- Joins two blocks that slide on upright posts, so that they rise together and neither cocks nor swivels. The blocks carry the lid of a plate shaker.
- Datum: the middle of the bar's axis, which is horizontal.
- The blocks' facing sides are at ±86.5 mm. Each has a 6 mm hole, 10.5 mm deep, on this axis.
- The joint must be permanent and free of play, with no loose parts.
- Room across the axis: a lid flange 5 mm away on one side, a foam pad 6 mm away on the other.
- Load: the lid's latches lift each block 22.5 mm from its post with 160 N. At worst the bar takes all of it as 3.6 N m of bending.
- It moves with the tray, so it should be light.
- Wiped with 70% ethanol.
- 4,000 a year.

The bar has to be stiff in a narrow gap. A diameter of 8 mm leaves 1 mm to the flange and 2 mm to the pad.

It is turned from 6061-T6, which keeps the moving mass down, and black anodised with the ends masked. The body is 173 mm long, and its shoulders set the distance between the blocks.

Each end has a spigot 9 mm long and 6.03 mm across. Pressed into the 6 mm hole, it holds by 0.03 mm of interference, with no screw to shake loose. A 1 mm lead-in starts it straight, and it stops 1.5 mm short of the hole's floor, so the shoulder always seats first.

The spigot's root is the weakest section. If the posts took none of the bending, it would see 32 x 3,600 / (π x 6³) = 170 MPa, below the alloy's yield of about 240 MPa. In use the posts take part of that load.

CAD program (CadQuery, mm):

```python
"""Crossbar, drawn upright: its axis, horizontal in use, is Z. Pressed into two blocks, it keeps them from cocking on their posts and from swivelling under the lid."""

import cadquery as cq

LID_FLANGES = (170, 260)
BAR_D = 8
BAR_HALF = LID_FLANGES[0] / 2 + 1.5
SPIGOT_D = 6
SPIGOT_L = 9
SPIGOT_FIT = 0.03


def bar_end():
    r, end = (SPIGOT_D + SPIGOT_FIT) / 2, BAR_HALF + SPIGOT_L
    return [(BAR_D / 2, BAR_HALF), (r, BAR_HALF), (r, end - 1), (r - 0.4, end)]


profile = [(r, -z) for r, z in bar_end()[::-1]] + bar_end()

result = (
    cq.Workplane("XZ")
    .polyline([(0, profile[0][1]), *profile, (0, profile[-1][1])])
    .close()
    .revolve(360, (0, 0, 0), (0, 1, 0))
)
```
